- Screwed front end of a hydraulic cylinder: it guides and seals the rod, and stops the piston at full stroke.
- Datum: its inner face, where the piston lands.
- Rod: 32 mm f8, chromed.
- Barrel: 75 mm outside. Its bore is 65 mm to 22 mm from the datum, then M68 × 1.5 from 30 mm to the mouth at 48 mm.
- The oil port enters the barrel 7 mm from the datum and must stay open with the piston against this part.
- Rod seal to ISO 5597, 32 × 40, and wiper to ISO 6195 type A.
- Pressure 135 bar; 42 kN at the stop.
- Workshops must be able to unscrew it.
- 120 a year.

The rod slides directly in this part, so it is turned from ductile iron, which runs well against chrome and needs no separate bush. About 34 mm of plain 32 mm bore guides the rod on the oil side. The rod seal's groove follows at 38 mm and the wiper's at 52.5 mm.

The first 13 mm of the outside is only 56 mm. That leaves a 4.5 mm ring of space under the port, so oil gets in at full stroke. A 64.95 mm seat then centres the gland in the barrel, with an O-ring groove at 18 mm, where the bore is still 65.

The M68 × 1.5 thread carries the 42 kN over 14 mm, about 29 MPa in shear. A 75 mm flange closes on the barrel's mouth. Two Ø5 holes in its face take a pin spanner.

The model, in build123d:

```python
"""Clamp gland."""

import math
from collections import namedtuple
from build123d import *

PLAY = 0.05
Bore = namedtuple("Bore", "kind at along d depth pitch thread sink", defaults=(0, 0, 0))
DOWN = (0, 0, -1)


def drilled(at, d, depth, along=DOWN, sink=0):
    return Bore("drill", at, along, d, depth, sink=sink)


ROD_SEAL_DEPTH, ROD_SEAL_WIDTH = 4, 6.3  # ISO 5597 rod seal housing
Ram = namedtuple("Ram", "bore tube rod stroke gland_thread spigot nut pocket stud stud_pitch neck stud_length key")
GLAND_LENGTH = 48
GLAND_FLANGE = 9
CLAMP_RAM = Ram(63, 75, 32, 68, 68, 24, 20, 38, 27, 2, 4.5, 43, 12)
THROAT = 2
GLAND_RING_Z, ROD_SEAL_Z = 18, 38
ROD_WIPER_Z, ROD_WIPER_WIDTH, WIPER_EXIT = 52.5, 5, 5.5  # ISO 6195 type A wiper housing


def gland_profiles(ram):
    top, seat, lip = GLAND_LENGTH + GLAND_FLANGE, ram.bore + THROAT - PLAY, ram.rod + WIPER_EXIT
    outer = [(ram.bore - 8, 0), (ram.bore - 7, 0.5), (ram.bore - 7, 13), (seat - 1, 13), (seat, 14), (seat, 31), (ram.gland_thread - 2, 31), (ram.gland_thread, 32),
        (ram.gland_thread, GLAND_LENGTH), (ram.tube, GLAND_LENGTH), (ram.tube, top - 1), (ram.tube - 2, top)]
    return outer, [(ram.rod + 1, 0), (ram.rod, 0.5), (ram.rod, ROD_WIPER_Z), (lip, ROD_WIPER_Z), (lip, top)]


def gland_grooves(ram):
    """Outside: the O-ring and the thread's relief. Inside: the rod seal and the wiper."""
    inside = ram.rod + 2 * ROD_SEAL_DEPTH
    return ([(ram.bore + THROAT - 4.8, GLAND_RING_Z - 2, GLAND_RING_Z + 2), (ram.gland_thread - 2.5, GLAND_LENGTH - 3, GLAND_LENGTH)],
            [(inside, z - wide / 2, z + wide / 2) for z, wide in ((ROD_SEAL_Z, ROD_SEAL_WIDTH), (ROD_WIPER_Z, ROD_WIPER_WIDTH))])


def gland_holes(ram):
    return [drilled((s * (ram.rod + ram.tube + 8) / 4, 0, GLAND_LENGTH + GLAND_FLANGE), 5, 5) for s in (-1, 1)]  # for a pin spanner


def outline(corners):
    """A face through corners (x, y), or (x, y, radius) where they are rounded."""
    points, runs = [Vector(c[0], c[1]) for c in corners], []
    for k, corner in enumerate(corners):
        p = points[k]
        if len(corner) < 3:
            runs.append((p,))
            continue
        back, on = (points[k - 1] - p).normalized(), (points[(k + 1) % len(points)] - p).normalized()
        half = math.acos(back.dot(on)) / 2
        leg, crown = corner[2] / math.tan(half), corner[2] / math.sin(half) - corner[2]
        runs.append((p + back * leg, p + (back + on).normalized() * crown, p + on * leg))
    edges = []
    for run, following in zip(runs, runs[1:] + runs[:1]):
        if len(run) == 3:
            edges.append(Edge.make_three_point_arc(*run))
        if (following[0] - run[-1]).length > 1e-6:
            edges.append(Edge.make_line(run[-1], following[0]))
    face = Face(Wire(edges))
    return face if face.normal_at().Z > 0 else -face


def half_section(outer, inner=()):
    """The section of a round piece beside the Z axis, from diameters and heights that both run upward."""
    inner = list(inner) or [(0, outer[-1][1])]
    if inner[0][0] == 0:
        inner = [(0, outer[0][1]), *inner]
    elif inner[-1][0] == 0:
        inner = [*inner, (0, outer[-1][1])]
    return Plane.XZ * outline([(d / 2, z) for d, z in [*outer, *reversed(inner)]])


def cut_grooves(grooves, open_to=200):
    """Grooves (root diameter, from z, to z), open to the outside, or to a smaller diameter if they lie in a bore."""
    for d, start, end in grooves:
        revolve(Plane.XZ * outline([(d / 2, start), (open_to / 2, start), (open_to / 2, end), (d / 2, end)]), Axis.Z, mode=Mode.SUBTRACT)


def cut_holes(holes):
    for h in holes:
        core = h.d - h.pitch
        wall = [(h.sink / 2, 0), (h.d / 2, (h.sink - h.d) / 2)] if h.sink else [(h.d / 2, 0)]
        if h.kind == "tap":
            wall += [(h.d / 2, h.thread), (core / 2, h.thread)]
        tip = h.depth + (0 if h.kind == "flat" else core / 2 / math.tan(math.radians(59)))
        section = Plane(origin=h.at, z_dir=h.along) * (Plane.XZ * outline([(0, 0), *wall, (core / 2, h.depth), (0, tip)]))
        revolve(section, Axis(h.at, h.along), mode=Mode.SUBTRACT)


def turned(outer, inner=(), grooves=(), holes=(), inner_grooves=()):
    with BuildPart() as piece:
        revolve(half_section(outer, inner), Axis.Z)
        cut_grooves(grooves)
        cut_grooves(inner_grooves, open_to=2)
        cut_holes(holes)
    return piece.part


ram = CLAMP_RAM

outside, inside = gland_grooves(ram)

result = turned(*gland_profiles(ram), outside, gland_holes(ram), inside)
```
